- This pin links a pneumatic cylinder's rod to the lever that opens and shuts a gripper comb.
- Clevis on the rod: 32 mm over its cheeks, 16 mm slot, holes for a 16 mm pin with 0.05 mm play.
- Lever in the slot: 15 mm thick, with a 16.1 mm eye.
- Force: 50 mm bore at 6 bar, so 1.18 kN, reversing with every bag.
- Motion: the lever swings 70° and back, about 600,000 times a year.
- The pin must come out with hand tools for service and must not work loose.
- Dust and damp soil; 50 pins a year.

The clevis fixes the diameter at 16 mm, and the force hardly loads it. In double shear the pin sees 1,180 / (2 x 201) = 3 MPa, and the lever's eye presses on it with 1,180 / (15 x 16) = 5 MPa. Wear counts for more than strength here, so the pin is C45 rather than soft mild steel. It is blackened, but that keeps rust off only while it holds oil or grease, so the pin must be greased when it is fitted and at every service.

A 22 mm head, 3 mm thick, stops it on one side. On the other, a groove of 12 mm diameter takes a DIN 6799 clip, which pushes on from the side and comes off with a screwdriver. The groove starts 0.4 mm beyond the clevis, so the pin stays free to turn, and 3.25 mm of shank remains outside it to back the clip.

Head, shank, groove and end chamfer are turned from bar in one chucking, and the 40 mm pin is parted off. It needs no cross hole.

The model, in CadQuery:

```python
"""Clevis pin."""

import cadquery as cq

PIN_D = 16
FORK_W = 32
HEAD_D = 22
GROOVE_D = 12
CLIP_T = 1.3


def turned(points):
    """Revolves a section given as (diameter, place along the axis)."""
    corners = [(d / 2, t) for d, t in points]
    return cq.Workplane("XZ").polyline(corners).close().revolve(360, (0, 0), (0, 1))


half = FORK_W / 2
pin_outline = [
    (0, -half - 3),
    (HEAD_D - 1, -half - 3),
    (HEAD_D, -half - 2.5),
    (HEAD_D, -half),
    (PIN_D, -half),
    (PIN_D, half + 4.5),
    (PIN_D - 1, half + 5),
    (0, half + 5),
]

z0 = half + 0.4
z1 = z0 + CLIP_T + 0.05
clip_groove = [(GROOVE_D, z0), (PIN_D + 1, z0), (PIN_D + 1, z1), (GROOVE_D, z1)]

result = turned(pin_outline).cut(turned(clip_groove))
```
